At the knee of a breaker's toggle, one floating pin joins four links and takes the hooks of two tension springs. From the middle plane, a pair of upper links lies 0.85 to 1.65 out on either side and a pair of lower links 2.1 to 2.9 out, all bored 3.1. The upper links must be kept apart here, because a lever runs between them at their other end. The spring loops, of 1.2 wire and 3.6 inside, sit 5.05 either side, pull with up to 79 N each and must not wander along the pin. Frame walls stand 16.8 apart. The links turn on the pin at each switching, and 200,000 pins are needed a year.

The bores call for a 3 mm pin. Each spring pulls 3.4 mm outside the face of the nearest upper link, so the moment there is 79 × 3.4 = 269 N mm and the stress 269 / 2.65 = 102 MPa. That is low, and the case-hardened 16MnCr5 is there for wear.

A collar in the middle, 4.4 in diameter and 1.5 wide, keeps the upper links apart with 0.1 play on each side. Two grooves 1.35 wide and 0.3 deep hold the spring loops at 5.05. The loops slip over the ends, which are 3 mm against 3.6.

The length of 14.1 leaves 1.35 to each frame wall. The blank with its collar is cold headed and the grooves are rolled, so nothing is turned.

CAD program (build123d, mm):

```python
"""Knee pin."""

from build123d import *

PIN_D = 3
CRADLE_T = 1.5
COLLAR_D = 4.4
SPRING_X = 5.05
GROOVE_W = 1.35
GROOVE_D = 2.4
SUB = Mode.SUBTRACT


def rod(centre, d, x0, x1, mode=Mode.ADD):
    """A cylinder along x, about the point (y, z)."""
    return extrude(Plane.YZ.offset(x0) * Pos(centre) * Face(Wire.make_circle(d / 2)), x1 - x0, mode=mode)


def about(middle, half):
    return middle - half, middle + half


with BuildPart() as part:
    rod((0, 0), PIN_D, *about(0, SPRING_X + 2))
    for x in about(0, SPRING_X):  # grooves for the springs' hooks
        rod((0, 0), PIN_D, *about(x, GROOVE_W / 2), SUB)
        rod((0, 0), GROOVE_D, *about(x, GROOVE_W / 2))
    rod((0, 0), COLLAR_D, -CRADLE_T / 2, CRADLE_T / 2)

result = part.part
```
